- One of these lies on each side of a turntable bearing in a small robot arm, and the pair clamps the bearing's outer ring.
- Bearing: 95 mm outside, 10 mm wide. At its faces the outer ring starts at 90.5 mm diameter; the inner ring ends at 83 mm and must turn freely.
- Four M4 screws, 90° apart on a radius of 49.6 mm from the bearing's axis, pull the pair together. Their heads are 7.6 mm across and 2.2 mm high.
- A turning disc, 80 mm across, lies inside the upper ring.
- Room: the arm sweeps 5 mm above the bearing's upper face, and the screw heads must pass under it.
- Load: 21 N at a screw when the arm stalls.
- 2,000 a year, for indoor use.

The ring must press on the bearing's outer ring and touch nothing that turns. A 90 mm bore does that: it covers the whole face of the outer ring, stays 3.5 mm outside the inner one, and leaves a 5 mm gap round the turning disc.

Thickness is limited from above. The arm passes at 5 mm and the heads need 2.2, so 2 mm of sheet leaves 0.8 mm of air. With 21 N at a screw, 2 mm aluminium is ample.

The holes are 4.3 mm for M4. The screws stand round the bearing with 0.1 mm of play and centre it, so the ring needs no machined recess and stays a flat laser-cut part, the same above and below. It is 120 mm outside, which leaves about 8 mm of metal beyond the holes. It is deburred and anodised black.

The model, in build123d:

```python
"""Bearing ring."""

import math
from build123d import *

M4 = 4
M4_CLEAR = 4.3
BOLT_R = 7
ROUND_T = 2
RING_D = 120
RING_BORE = 90
TABLE_BEARING = (75, 95, 10)  # 6815: bore, outside, width
CENTRING_PLAY = 0.1  # between the bearing and the screws that stand round it
POST_R = (TABLE_BEARING[1] + M4) / 2 + CENTRING_PLAY


def polar(r, angle):
    return r * math.cos(math.radians(angle)), r * math.sin(math.radians(angle))


def cross(r=BOLT_R, x=0, y=0, start=0):
    """Four places on a circle."""
    return [(round(x + dx, 6), round(y + dy, 6)) for dx, dy in (polar(r, start + 90 * k) for k in range(4))]


POSTS = cross(POST_R)

with BuildPart() as p:
    with BuildSketch():
        Circle(RING_D / 2)
        Circle(RING_BORE / 2, mode=Mode.SUBTRACT)
        with Locations(POSTS):
            Circle(M4_CLEAR / 2, mode=Mode.SUBTRACT)
    extrude(amount=ROUND_T)

result = p.part
```
